The adapter joins a finger to a gripper's jaw, and roofs the window in the cover plate that the jaw moves in. Heights are from the jaw's top face, lengths from the jaw's centre.

Below: the jaw's pad, 26 × 13 mm, with two Ø8.02 sleeves at ±8 that stand 2.2 proud. The plate's surface is at −0.6. Its window is 14 wide, and reaches from −13.5 to 21.5 with the jaw closed, −21.5 to 13.5 with it open. A wiper ring seals on the plate all round the window; it needs a 2 × 2 groove, and its lip runs up to 1.1 inside your edge.

Above: the finger, at 5.9, on two M5 screws at ±8 that go through into the jaw, with 8 H7 seats 2.6 deep.

Closed, the jaw's centre is 30 from the gripper's axis, and two more adapters stand at 120°. Open, stay within 65 of the axis. The finger tips it with up to 105 N m. Coolant; 3,600 a year.

Length is caught between window and neighbours. The lip has to pass 21.5 mm at both ends, so the skirt reaches 23.75 mm, which leaves 1.15 mm of plate under the lip. At 47.5 × 21.2 mm with R3.3 corners, closed adapters still stand 2.6 mm apart.

The finger's moment goes through the screws over the jaw's 13 mm pad: 105 N m / 6.5 mm / 2 = 8.1 kN each. That presses hard on a narrow edge, so I take 42CrMo4, milled from tempered bar in two set-ups, with no hardening to warp it afterwards. Nickel keeps off the coolant.

The skirt is 3.1 mm thick, so 1.1 mm remains over the wiper's groove, which lies outside the jaw's pad. A block of 33.3 × 16.3 mm rises to the finger face. The lower sleeve seats are 2.4 mm deep, so the sleeves never touch bottom and the faces meet.

CAD program (CadQuery, mm):

```python
"""Jaw adapter, where it sits with the jaw closed: X runs outward from the gripper's axis, Z up from the gripper's base.

The jaw's centre is at X = 30 and its top face at Z = 48.9.
"""

import cadquery as cq

CLEARANCE = {2.5: 3.4, 3: 3.4, 4: 4.5, 5: 5.5, 8: 8.4}
LEAD_IN = 0.3
JAW_TOP = 48.9
FINGER_X = 30
FINGER_PITCH = 16
FINGER_THREAD = 5
FINGER_FACE = 54.8
FINGER_HOLES = [(FINGER_X + side * FINGER_PITCH / 2, 0) for side in (-1, 1)]
SLEEVE_D = 8
SLEEVE_SEAT = 2.6
LOWER_SEAT = 2.4
SKIRT_L, SKIRT_W, SKIRT_R, SKIRT_TOP = 47.5, 21.2, 3.3, 52
PAD_L, PAD_W, PAD_R = 33.3, 16.3, 0.5
WIPER_INSET, WIPER_W, WIPER_DEPTH = 0.6, 2, 2  # groove under the skirt


def rounded_block(length, width, radius, bottom, height):
    """A block with rounded upright edges, centred on the jaw."""
    return (
        cq.Workplane("XY", origin=(FINGER_X, 0, bottom))
        .rect(length, width)
        .extrude(height)
        .edges("|Z")
        .fillet(radius)
    )


def skirt_band(outer_inset, inner_inset):
    """A band that follows the adapter's skirt, as deep as the wiper's groove."""
    outer, inner = (
        rounded_block(SKIRT_L - 2 * inset, SKIRT_W - 2 * inset, SKIRT_R - inset, JAW_TOP, WIPER_DEPTH)
        for inset in (outer_inset, inner_inset)
    )
    return outer.cut(inner)


skirt = rounded_block(SKIRT_L, SKIRT_W, SKIRT_R, JAW_TOP, SKIRT_TOP - JAW_TOP)
pad = rounded_block(PAD_L, PAD_W, PAD_R, SKIRT_TOP, FINGER_FACE - SKIRT_TOP)
adapter = (
    skirt.union(pad)
    .faces(">Z")
    .workplane(origin=(0, 0, FINGER_FACE))
    .pushPoints(FINGER_HOLES)
    .cboreHole(CLEARANCE[FINGER_THREAD], SLEEVE_D, SLEEVE_SEAT)
)

# Seats of the lower sleeves, and the groove of the seal
seats = (
    cq.Workplane("XY", origin=(0, 0, JAW_TOP))
    .pushPoints(FINGER_HOLES)
    .circle(SLEEVE_D / 2)
    .extrude(LOWER_SEAT)
)
adapter = (
    adapter.cut(seats)
    .faces("<Z")
    .edges(cq.selectors.RadiusNthSelector(-1))
    .chamfer(LEAD_IN)
    .cut(skirt_band(WIPER_INSET, WIPER_INSET + WIPER_W))
)

result = adapter
```
